Twenty times a year we need the lower front crossrail of a delivery robot's parcel locker. It closes the gap of 599.2 mm between two side rails, which are 25.4 mm square, and stands on the same floor plate. The locker's front wall, in two halves that meet in the middle, is screwed to its front face and comes off for service. The wall's M4 screws lie at 12, 160 and 288 mm either side of the middle, at half the side rails' height. With its display the wall weighs about 4 kg, and it shakes as the robot crosses kerbs. Rain runs down it.

The load is slight, so the neighbours set the section: 25.4 mm square tube makes the front wall's seat flush with the side rails. It is 6063-T6 with 1.6 mm walls, sawn to 599.2 mm and welded in.

A 1.6 mm wall holds little more than two turns of an M4 thread, which wouldn't last through repeated servicing. So the front face has six 6 mm holes for steel rivet nuts, in one wall only. The outermost lie 11.6 mm from the ends, which still leaves 8.6 mm of metal. Until the nuts are set, the holes also vent the tube, whose ends the side rails close, during welding and powder coating.

The part in build123d (millimetres):

```python
"""Front bottom rail."""

from build123d import *

SKIN = [(90, 469, 470, 702, 172, 62), (150, 483, 487, 743, 188, 114), (205, 491, 496, 779, 194, 152), (265, 495, 501, 804, 197, 180),
        (335, 496, 503, 824, 197, 192), (395, 492, 503, 822, 197, 192), (437, 487, 502, 809, 194, 194), (467, 481, 499, 778, 188, 202),
        (496, 469, 496, 732, 180, 212), (521, 443, 492, 690, 174, 216), (543, 407, 481, 651, 162, 202), (559, 376, 448, 621, 136, 174),
        (569, 345, 362, 594, 70, 130)]
TRIM = 2.6
DECK_GAP = 0.4
FRAME_TOP = SKIN[-1][0] + DECK_GAP
DECK_Z = FRAME_TOP + TRIM
TUBE = 38.1
TUBE_WALL = 2
TUBE_R = 3
LOCKER_W = 650
ROOF_Z = 1066
WALL_T = 1.9
FLOOR_T = 4.76
BAR = 25.4
BAR_WALL = 1.6
LOCKER_FLOOR, CEILING = DECK_Z + FLOOR_T, ROOF_Z - WALL_T
BAY_Z = (LOCKER_FLOOR + BAR, CEILING - BAR)
BAY_MID = sum(BAY_Z) / 2
JAMB_X = LOCKER_W / 2 - BAR
WALL_SCREWS = [(12, LOCKER_FLOOR + BAR / 2), (160, LOCKER_FLOOR + BAR / 2), (288, LOCKER_FLOOR + BAR / 2), (288, CEILING - BAR / 2), (JAMB_X + BAR / 2, BAY_MID)]
RIVET_HOLE = 6
X = Vector(1, 0, 0)
CUT = Mode.SUBTRACT


def rod(d, start, way, length, mode=Mode.ADD):
    add(Solid.make_cylinder(d / 2, length, Plane(start, z_dir=way)), mode=mode)


def hole(d, start, way, length):
    rod(d, start, way, length, CUT)


def tube(length, holes=(), size=(TUBE, TUBE), wall=TUBE_WALL, r=TUBE_R):
    """A box tube about its middle along z. A hole: its diameter, where it enters, its way in, and whether it passes both walls."""
    with BuildPart() as part:
        with BuildSketch():
            for inset, mode in ((0, Mode.ADD), (wall, CUT)):
                if r:
                    RectangleRounded(size[0] - 2 * inset, size[1] - 2 * inset, r - inset, mode=mode)
                else:
                    Rectangle(size[0] - 2 * inset, size[1] - 2 * inset, mode=mode)
        extrude(amount=length / 2, both=True)
        for d, at, way, through in holes:
            across = abs(way.X) * size[0] + abs(way.Y) * size[1]
            hole(d, Vector(at) - way * across / 2, way, across if through else wall + 1)
    return part.part


def wall_rivets(z):
    return [(RIVET_HOLE, (0, 0, s * x), X, False) for x, height in WALL_SCREWS if height == z for s in (-1, 1)]


length = 2 * JAMB_X
holes = wall_rivets(LOCKER_FLOOR + BAR / 2)
size = (BAR, BAR)

result = tube(length, holes, size, BAR_WALL, 0)
```
